This housing joins a robot's lower arm to its forearm and rides 600 mm out from the shoulder, so mass counts. Datum is the elbow axis and the arm's middle plane. On the right, 56 mm out, sits the elbow reducer: 113 mm spigot, 133 mm flange, twelve M5 on 123 mm. Its motor, 80 mm square with a 70 mm spigot and M6 on 90 mm, seats 37 mm behind it, shaft in grease. The forearm axis runs 150 mm above; its drive bolts on 190 mm ahead with six M5 on a 147 mm circle. That drive's motor, 60 mm square and 106 mm long, lies 75.6 mm below that axis, behind the face. A 49 mm cable sleeve passes along the forearm axis. A 4 kg wire feeder stands behind, and leads enter from the right. A buffer on the lower arm, at 100 mm radius, stops the 270° turn. Torque peaks at 610 N m; 300 a year.

Two crossing drives, a motor room and a cable way have to share one stiff, light body. That calls for a cored casting: A356 in sand, heat treated to T6, then milled from six sides.

A barrel of 156 mm holds the elbow reducer. A neck rises from it to a housing of about 160 mm round the forearm axis, and a box 92 mm wide below that takes the second motor. Walls of the housing and box are about 7 mm.

The elbow motor's threads are blind in a 17 mm wall, so grease can't pass round the screws. A 49.4 mm bore at the back steadies the cable sleeve. Two reamed holes in the front face locate the forearm drive.

A shelf 78 mm above the elbow axis takes the feeder, and a flat pad with a window on the right lets the leads in. A hatch opening below gives access to the motor. A lug on the barrel meets the buffer with one end at each limit.

CAD program (build123d, mm):

```python
"""Elbow housing."""

import math
from functools import cache
from types import SimpleNamespace
from build123d import *

class Sizes(SimpleNamespace):
    """The sizes of one unit."""
    __hash__ = object.__hash__


J4_Z = 150  # forearm axis above J3
DRAFT, STOCK = 1.5, 3  # of the sand castings


def spot(axis, u, v, w):
    return Vector(*{"X": (w, u, v), "Y": (u, w, v), "Z": (u, v, w)}[axis])


def polar(r, angle, about=(0, 0)):
    return about[0] + r * math.cos(math.radians(angle)), about[1] + r * math.sin(math.radians(angle))


def ring_of(pcd, count, first=0, about=(0, 0)):
    return [polar(pcd / 2, first + k * 360 / count, about) for k in range(count)]


def grid(us, vs):
    return [(u, v) for u in us for v in vs]


def corners(*points):
    """The outline of a polygon whose corners (u, v, radius) are rounded."""
    circles = []
    for a, b, c in zip(points[-1:] + points[:-1], points, points[1:] + points[:1]):
        into = math.atan2(b[1] - a[1], b[0] - a[0])
        turn = math.remainder(math.atan2(c[1] - b[1], c[0] - b[0]) - into, math.tau)
        r = math.copysign(b[2], turn) if len(b) > 2 else 0
        reach = r / math.cos(turn / 2)
        circles.append((b[0] - reach * math.sin(into + turn / 2), b[1] + reach * math.cos(into + turn / 2), r))
    return circles


def oblong(u0, u1, v0, v1, r):
    return corners((u0, v0, r), (u1, v0, r), (u1, v1, r), (u0, v1, r))


def grown(outline, by):
    return [(u, v, r + by) for u, v, r in outline]


def arcs(outline):
    """Start, middle, end, radius and sweep of the arc on each circle; straight tangents join them."""
    heads = [math.atan2(b[1] - a[1], b[0] - a[0]) + math.asin((a[2] - b[2]) / math.dist(a[:2], b[:2])) for a, b in zip(outline, outline[1:] + outline[:1])]
    found = []
    for (u, v, r), into, away in zip(outline, heads[-1:] + heads[:-1], heads):
        sweep = (away - into) % math.tau if r > 0 else -((into - away) % math.tau)
        found.append((*((u + r * math.sin(h), v - r * math.cos(h)) for h in (into, into + sweep / 2, away)), r, sweep))
    return found


def sketch(outline, place):
    """The face inside an outline; place turns (u, v) into a point."""
    if len(outline) == 1:
        (u, v, r), = outline
        centre = place(u, v)
        return Face(Wire.make_circle(r, Plane(centre, place(u + 1, v) - centre, (place(u + 1, v) - centre).cross(place(u, v + 1) - centre))))
    edges, found = [], arcs(outline)
    for (start, middle, end, r, _), after in zip(found, found[1:] + found[:1]):
        if abs(r) > 1e-6:
            edges.append(Edge.make_three_point_arc(place(*start), place(*middle), place(*end)))
        if math.dist(end, after[0]) > 1e-6:
            edges.append(Edge.make_line(place(*end), place(*after[0])))
    return Face(Wire(edges))


def prism(outline, axis, w0, w1):
    return Solid.extrude(sketch(outline, lambda u, v: spot(axis, u, v, w0)), spot(axis, 0, 0, w1 - w0))


def rod(d, w0, w1, axis="Z", at=(0, 0)):
    return prism([(*at, d / 2)], axis, w0, w1)


def turned(profile, axis="Z", at=(0, 0)):
    """A profile of corners (radius, w) or (radius, w, rounding), revolved."""
    face = sketch(corners(*profile), lambda r, w: spot(axis, at[0] + r, at[1], w))
    return Solid.revolve(face, 360, Axis(spot(axis, *at, 0), spot(axis, 0, 0, 1)))


def cushion(outline, axis, w0, w1, edge=0, draft=DRAFT):
    """An extrusion from w0 to w1 that narrows by its draft and has a rounded far edge."""
    face, way = sketch(outline, lambda u, v: spot(axis, u, v, w0)), spot(axis, 0, 0, w1 - w0)
    solid = Solid.extrude(face, way)
    solid = solid.draft([f for f in solid.faces() if abs(f.normal_at().dot(way)) < 1e-3], Plane(spot(axis, 0, 0, w0), z_dir=way), draft)
    return solid.fillet(edge, max(solid.faces(), key=lambda f: f.center().dot(way)).edges()) if edge else solid


def pillow(outline, axis, w0, w1, edge=0, parting=0, draft=DRAFT):
    """A cushion to each side of the parting."""
    return cushion(outline, axis, parting, w0, edge, draft).fuse(cushion(outline, axis, parting, w1, edge, draft))


def roof(axis, level, way, pull, reach=400):
    """All that lies beyond a face across the axis, which has draft to both sides of the parting."""
    ridge, out, along = spot(axis, 0, 0, level), spot(axis, 0, 0, way), spot(pull, 0, 0, reach)
    fall, across = out * reach * math.tan(math.radians(DRAFT)), out.cross(along)
    points = [ridge, ridge + along - fall, ridge + along + out * reach, ridge - along + out * reach, ridge - along - fall]
    return Solid.extrude(Face(Wire.make_polygon([p - across for p in points])), across * 2)


def blended(solid, r, near=()):
    """Adds a box or boss to the casting under construction, with a fillet along the joint, or along its runs near some points."""
    add(solid)
    joint = edges(Select.NEW)
    fillet([joint.sort_by_distance(p)[0] for p in near] or joint, r)


PITCH = {3: 0.5, 4: 0.7, 5: 0.8, 6: 1, 8: 1.25, 10: 1.5, 12: 1.75, 16: 2, 20: 2.5}  # ISO metric coarse
TAP_DRILL = {3: 2.5, 4: 3.3, 5: 4.2, 6: 5, 8: 6.8, 10: 8.5, 12: 10.2, 20: 17.5}
CLEAR = {3: 3.4, 4: 4.5, 5: 5.5, 6: 6.6, 8: 9, 10: 11, 16: 18}
POINT = 140
LEAD = 0.5


class Side:
    """The features that are cut into the piece under construction from one side. Levels are coordinates along that axis."""

    def __init__(self, up):
        self.up, self.axis, self.out, self.features = up, up[1], 1 if up[0] == "+" else -1, []

    def cut(self, solids, **feature):
        self.features.append(feature)
        add(solids, mode=Mode.SUBTRACT)

    def round(self, profile, at):
        return turned([(0, profile[0][1]), *profile, *([(0, profile[-1][1])] if profile[-1][0] else [])], self.axis, at)

    def mouth(self, d, top, lead):
        return [(d / 2 + lead, top + self.out * 0.01), (d / 2 + lead, top), (d / 2, top - self.out * lead)] if lead else [(d / 2, top)]

    def point(self, d, level):
        return [(d / 2, level), (0, level - self.out * d / 2 / math.tan(math.radians(POINT / 2)))]

    def face(self, name, outline, top, level, band=0):
        """An open flat; band: only so wide a rim of the outline has metal."""
        self.cut(prism(outline, self.axis, level, top), kind="face", name=name, outline=outline, top=top, floor=level, band=band)

    def pocket(self, name, outline, top, floor, band=0):
        self.cut(prism(outline, self.axis, floor, top), kind="pocket", name=name, outline=outline, top=top, floor=floor, band=band)

    def bore(self, name, d, top, floor, at=(0, 0), cored=0, lead=0):
        """A round recess; cored: the diameter that is open already. One with a lead-in is a fit."""
        self.cut(self.round([*self.mouth(d, top, lead), (d / 2, floor)], at), kind="bore", name=name, d=d, top=top, floor=floor, at=at, cored=cored, lead=lead)

    def spigot(self, name, d, outer, top, floor, at=(0, 0), lead=0):
        """The flat round a boss of diameter d, out to outer."""
        inner = [(d / 2 - lead, top), (d / 2, top - self.out * lead)] if lead else [(d / 2, top)]
        self.cut(turned([*inner, (d / 2, floor), (outer / 2, floor), (outer / 2, top)], self.axis, at), kind="spigot", name=name, d=d, outer=outer, top=top, floor=floor, at=at, lead=lead)

    def slot(self, name, d, spots, top, floor):
        """Slots as wide as their cutter, each between two places in turn."""
        self.cut([prism([(*a, d / 2), (*b, d / 2)], self.axis, floor, top) for a, b in zip(spots[::2], spots[1::2])], kind="slot", name=name, d=d, spots=spots, top=top, floor=floor)

    def spotface(self, name, d, spots, top, floor):
        self.cut([rod(d, floor, top, self.axis, p) for p in spots], kind="spotface", name=name, d=d, spots=spots, top=top, floor=floor)

    def drill(self, name, d, spots, top, floor):
        self.cut([self.round([(d / 2, top), *self.point(d, floor)], p) for p in spots], kind="drill", name=name, d=d, spots=spots, top=top, floor=floor)

    def ream(self, name, d, spots, top, floor):
        pilot, below = d - 0.2, floor - self.out
        self.cut([self.round([*self.mouth(d, top, 0.3), (d / 2, floor), (pilot / 2, floor), *self.point(pilot, below)], p) for p in spots], kind="ream", name=name, d=d, spots=spots, top=top, floor=floor, pilot=pilot, below=below)

    def tap(self, name, m, spots, top, depth):
        floor, core = top - self.out * depth, TAP_DRILL[m]
        below = floor - self.out * 3 * PITCH[m]
        self.cut([self.round([(m / 2, top), (m / 2, floor), (core / 2, floor), *self.point(core, below)], p) for p in spots], kind="tap", name=name, d=m, spots=spots, top=top, floor=floor, pilot=core, below=below)


def machined(part, *sides, **data):
    """The piece, with the features that its programs are written from."""
    part.sides, part.data = sides, Sizes(**data)
    return part


MEDIUM = Sizes(square=80, corner=106, flange=8, pcd=90, m=6, spigot=70, pilot=6, shaft=16, reach=35, key=5, rotor=43, stator=70, brake=32, encoder=26, cap=0, plug=13, cord=1.5)
ZERO_PIN = 4
J3_UNIT = Sizes(ratio=126, flange=133, thick=16, pcd=123, count=12, m=5, body=113, back=-18, front=37, output=94, out=42, circle=37, out_m=8, group=3, step=26, dowel=6, cord=2, motor=MEDIUM, seat=-19, ways=46, way=6)
CASE_SEAT = 56
HUB_FACE = 84
J4_UNIT = Sizes(ratio=50, flange=158, thick=12, pcd=147, m=5, sunk=0, body=132, back=-26, front=23, output=108, out=28, input=88, end=-30, bore=68, shaft=74, pilot=0, recess=72, cord=2)
J3_INLET = (0, -48.5)
J3_ZERO = polar(72.5, 160)
MARK_D = 5
MARK_LENGTH = 16
J3_MARK = (77, 0)
ELBOW_R, ELBOW_BACK, ELBOW_FRONT, ELBOW_UNDER, SHELF, PAD_FACE = 78, 40, 190, 34, 78, -82
NECK = [(0, 0, 68), (108, -6, -38), (150, 75, 30), (150, 150, 30), (85, 150, 40), (-8, 103, -22), (-52, 68, 13)]
J3_LUG, KNOCK_OUTS, ELBOW_EARTH = [*[(*polar(100, a), 12) for a in (20, 78)], (0, 0, -ELBOW_R - 5)], ring_of(J3_UNIT.pcd + 2, 3, 225), (48.5, 0)
PAD, PAD_WINDOW = oblong(99, 188, 95, 195, 10), oblong(120, 168, 116, 176, 10)
HOOD_SCREWS = [(108, 187), (179, 187), (108, 104), (171, 104)]
WRIST_PLUG_AT = (181, 147)
WRIST_PLUG_SCREWS = grid([-2], (-20, 20))
HATCH_OPENING = oblong(125, 168, -22, 22, 8)
HATCH_SCREWS = grid((118, 149, 180), (-29, 29))
SHELF_SCREWS, ELBOW_GROMMET, ELBOW_HOLE, ELBOW_GROMMET_SEAT = grid((-51, -30), (-28, -9)), (84, J4_Z), 32, 74
J4_R = 80.5
LOBE_HALF = 46
J4_DRIVE_SCREWS, J4_CASE_SCREWS = ([polar(J4_UNIT.pcd / 2, a) for a in angles] for angles in ((0, 60, 120, 180, 210, 330), (30, 90, 150, 240, 270, 300)))
J4_COVER_SCREWS = grid((-38.5, 38.5), [-108.5])
J4_DOWELS = ring_of(146, 2, 15)
J4_PLATE_SCREWS = grid((-38, 38), (-76, -89))
ELBOW_ZERO = (0, -112)
SLEEVE_D = 49


def motor_screws(motor, about=(0, 0)):
    return ring_of(motor.pcd, 4, 45, about)


def case_screws(unit, about=(0, 0)):
    count = getattr(unit, "count", 12)
    return ring_of(unit.pcd, count, 0, about)


def shifted(spots, du, dv):
    return [(u + du, v + dv, *rest) for u, v, *rest in spots]


def turned_by(spots, angle):
    return [(*polar(math.hypot(u, v), math.degrees(math.atan2(v, u)) + angle), *rest) for u, v, *rest in spots]


PLUG_SCREWS = shifted(WRIST_PLUG_SCREWS, *WRIST_PLUG_AT)


def motor_seat(side, motor, at, level, wall, through):
    """Spigot, shaft hole and screws of a servo motor. The threads are blind, so that no grease passes the O-ring."""
    side.bore("motor spigot", motor.spigot, level, level - side.out * (motor.pilot + 1), at, lead=LEAD)
    side.bore("way of the shaft", through, level - side.out * (motor.pilot + 1), level - side.out * wall, at)
    side.tap("motor screws", motor.m, motor_screws(motor, at), level, 10)


def reducer_seat(side, unit, at):
    """Face, recess, spigot and screws of a solid cycloidal reducer."""
    side.face("hub face", [(*at, unit.flange / 2 + 18)], -HUB_FACE - STOCK, -HUB_FACE, band=26)
    side.bore("recess for the reducer's flange", unit.flange + 3, -HUB_FACE, -CASE_SEAT, at, cored=unit.body - 12)
    side.bore("reducer spigot", unit.body, -CASE_SEAT, -CASE_SEAT - unit.back + 2, at, cored=30, lead=1)
    side.tap("reducer screws", unit.m, case_screws(unit, at), -CASE_SEAT, 2 * unit.m + 2)


@cache
def elbow_skin():
    j4, front = (0, J4_Z), ELBOW_FRONT + STOCK + 1
    with BuildPart() as skin:
        add(turned([(0, ELBOW_BACK - 4), (60, ELBOW_BACK - 1, 14), (78, 125, 150), (J4_R + 0.5, front + 2), (0, front + 2)], "X", j4))
        add(pillow(oblong(62, front + 14, ELBOW_UNDER - STOCK, J4_Z, 12), "Y", -LOBE_HALF, LOBE_HALF, 7))  # box of the J4 motor
        add(roof("X", front, 1, "Y"), mode=Mode.SUBTRACT)
        add(pillow([(0, 0, ELBOW_R)], "Y", -HUB_FACE - STOCK, 10, 4))
        blended(pillow(NECK, "Y", -66, 8, 7), 3)
        blended(pillow(grown(PAD, 2), "Y", PAD_FACE - STOCK, 1), 2)
        add(pillow(J3_LUG, "Y", -HUB_FACE + 2, 4, 2))  # its two ends stop J3 before the lower arm can reach the cable hood
        add(cushion([(*ELBOW_GROMMET, ELBOW_HOLE / 2 + 6)], "Y", 50, ELBOW_GROMMET_SEAT + STOCK))
    return skin.part


@cache
def elbow_rooms():
    """The room of the J4 drive and the harness, and the bore of J3."""
    j4, ring = (0, J4_Z), ELBOW_FRONT - 22
    with BuildPart() as room:
        add(turned([(0, 30), (20, 30), (20, ELBOW_BACK + 11, 3), (54, ELBOW_BACK + 11, 8), (71, 125, 140), (72.5, ring, 4), (65, ring + 3, 4), (65, 200), (0, 200)], "X", j4))
        add(pillow(oblong(70, ring, ELBOW_UNDER + 7, J4_Z, 8), "Y", -LOBE_HALF + 7, LOBE_HALF - 7, 5))
        add(prism(oblong(-32.5, 32.5, ELBOW_UNDER + 8, J4_Z, 6), "X", 150, 200))
        add(cushion(corners((66, 44, 10), (ring - 3, 60, 10), (ring - 3, 160, 10), (70, 160, 10), (28, 84, 10)), "Y", 0, -58, 4))
        add(cushion(PAD_WINDOW, "Y", PAD_FACE - STOCK - 1, -40))
        add(prism(HATCH_OPENING, "Z", ELBOW_UNDER - STOCK - 1, 60))
    bore = turned([(0, -90), (65, -90), (64, -CASE_SEAT - STOCK, 3), (53.5, -CASE_SEAT - STOCK, 3), (52.5, -39, 3), (15, -39), (15, J3_UNIT.seat + STOCK), (52, J3_UNIT.seat + STOCK, 3), (53, 12), (0, 12)], "Y")
    return room.part, bore


right, left, front, back, top, under = (Side(up) for up in ("-Y", "+Y", "+X", "-X", "+Z", "-Z"))
j4 = (0, J4_Z)
with BuildPart() as elbow:
    add(elbow_skin())
    add(elbow_rooms(), mode=Mode.SUBTRACT)
    reducer_seat(right, J3_UNIT, (0, 0))
    right.face("seat of the cable hood", grown(PAD, 4), PAD_FACE - STOCK, PAD_FACE)
    right.tap("cable hood", 5, HOOD_SCREWS, PAD_FACE, 10)
    right.tap("wrist connector", 4, PLUG_SCREWS, PAD_FACE, 9)
    right.ream("zero of J3", ZERO_PIN, turned_by([J3_ZERO], 90), -HUB_FACE, 8 - HUB_FACE)
    right.spotface("witness mark", MARK_D, [J3_MARK], -HUB_FACE, MARK_LENGTH - HUB_FACE)
    left.drill("knock-out holes", CLEAR[6], KNOCK_OUTS, 10, -CASE_SEAT - 4)  # to drive the reducer out; the mill holds the casting by them too
    left.bore("seat of the J3 motor", 112, 10, J3_UNIT.seat, cored=26)
    motor_seat(left, MEDIUM, (0, 0), J3_UNIT.seat, 18, 38)
    left.tap("J3 grease inlet", 6, [J3_INLET], J3_UNIT.seat, 20)
    left.tap("earth", 4, [ELBOW_EARTH], J3_UNIT.seat, 10)
    left.bore("grommet seat", ELBOW_HOLE + 13, ELBOW_GROMMET_SEAT + STOCK, ELBOW_GROMMET_SEAT, ELBOW_GROMMET)
    left.bore("grommet", ELBOW_HOLE, ELBOW_GROMMET_SEAT, 52, ELBOW_GROMMET)
    front.face("seat of the J4 drive", oblong(-88, 84, 28, 234, 2), ELBOW_FRONT + STOCK + 1, ELBOW_FRONT)
    front.tap("J4 drive", 5, shifted(J4_DRIVE_SCREWS, *j4), ELBOW_FRONT, 13)
    front.tap("J4 motor plate and belt cover", 4, shifted(J4_PLATE_SCREWS + J4_COVER_SCREWS, *j4), ELBOW_FRONT, 10)
    front.ream("zero of J4", ZERO_PIN, shifted([ELBOW_ZERO], *j4), ELBOW_FRONT, ELBOW_FRONT - 8)
    front.ream("dowels", 5, shifted(J4_DOWELS, *j4), ELBOW_FRONT, ELBOW_FRONT - 9)
    back.bore("face round the guide sleeve", 72, ELBOW_BACK - 22, ELBOW_BACK, j4, cored=36)
    back.bore("bearing of the guide sleeve", SLEEVE_D + 0.4, ELBOW_BACK, ELBOW_BACK + 15, j4, cored=36, lead=LEAD)
    top.pocket("shelf of the feeder", oblong(-90, -19, -80, 24, 8.5), SHELF + STOCK + 1, SHELF)
    top.tap("feeder bracket", 6, SHELF_SCREWS, SHELF, 13)
    under.pocket("seat of the hatch", oblong(109, 205, -58, 58, 8.5), ELBOW_UNDER - STOCK - 1, ELBOW_UNDER)
    under.tap("hatch", 4, HATCH_SCREWS, ELBOW_UNDER, 10)

result = machined(elbow.part, right, left, front, back, top, under)
```
